An adjustable single bed needs the main member of its fixed frame: both sides and the foot end, within an outline 1900 mm long and 900 mm wide. Measured from mid-length, legs stand under crossmembers at 740 mm toward the foot and 825 mm toward the head, and a separate straight rail closes the head end, where 4 mm plastic plugs cap the open tube mouths. The moving deck is 850 mm wide and comes down between the sides, which also carry welded brackets on their inner faces and undersides. A 1200 N user may sit on one side midway between the legs or on the very end of the foot. People walk round the foot, so its corners must be well rounded. We make 4000 a year, and our tube bender needs a centreline radius of three tube depths.

Sides and foot are one U of S235 box tube, 50 x 20 x 2, sawn and draw bent twice, so the foot corners need no welds. The 50 mm stands upright for bending: 1200 N x 1565 mm / 4 = 470 Nm on 2980 mm³ gives 158 MPa. On the foot end, each side takes 600 N at 200 mm, or 40 MPa.

Only 20 mm of width goes to each side, which leaves 860 mm between them and a 5 mm gap beside the deck. The tube bends across its 20 mm depth, so the centreline radius is 60 mm and the outside corner 70 mm. The open ends stop 4 mm short of the 1900 mm outline to leave room for the plugs. The flat faces take the brackets without any shaping. The hoop is powder coated after the frame is welded.

The part in CadQuery (millimetres):

```python
"""Frame hoop."""

import cadquery as cq

LENGTH, WIDTH = 1900, 900
TUBE_W, WALL, CORNER_R = 20, 2, 3
FRAME_H, BEND_R = 50, 60
PLUG_H = 4
FRAME_IN = WIDTH / 2 - TUBE_W
BRACKET_Y = FRAME_IN + TUBE_W / 2

h = FRAME_H
y = BRACKET_Y
start = PLUG_H - LENGTH / 2
end = LENGTH / 2

path = (
    cq.Workplane("XY")
    .moveTo(start, -y)
    .lineTo(end - TUBE_W / 2 - BEND_R, -y)
    .tangentArcPoint((BEND_R, BEND_R))
    .lineTo(end - TUBE_W / 2, y - BEND_R)
    .tangentArcPoint((-BEND_R, BEND_R))
    .lineTo(start, y)
    .wire()
    .val()
)


def rounded_bar(w, h, radius):
    return (
        cq.Workplane("YZ", origin=(start, -y, 0))
        .rect(w - 2 * radius, h - 2 * radius)
        .offset2D(radius)
        .sweep(path)
    )


outside = rounded_bar(TUBE_W, h, CORNER_R)
bore = rounded_bar(TUBE_W - 2 * WALL, h - 2 * WALL, CORNER_R - WALL)

result = outside.cut(bore)
```
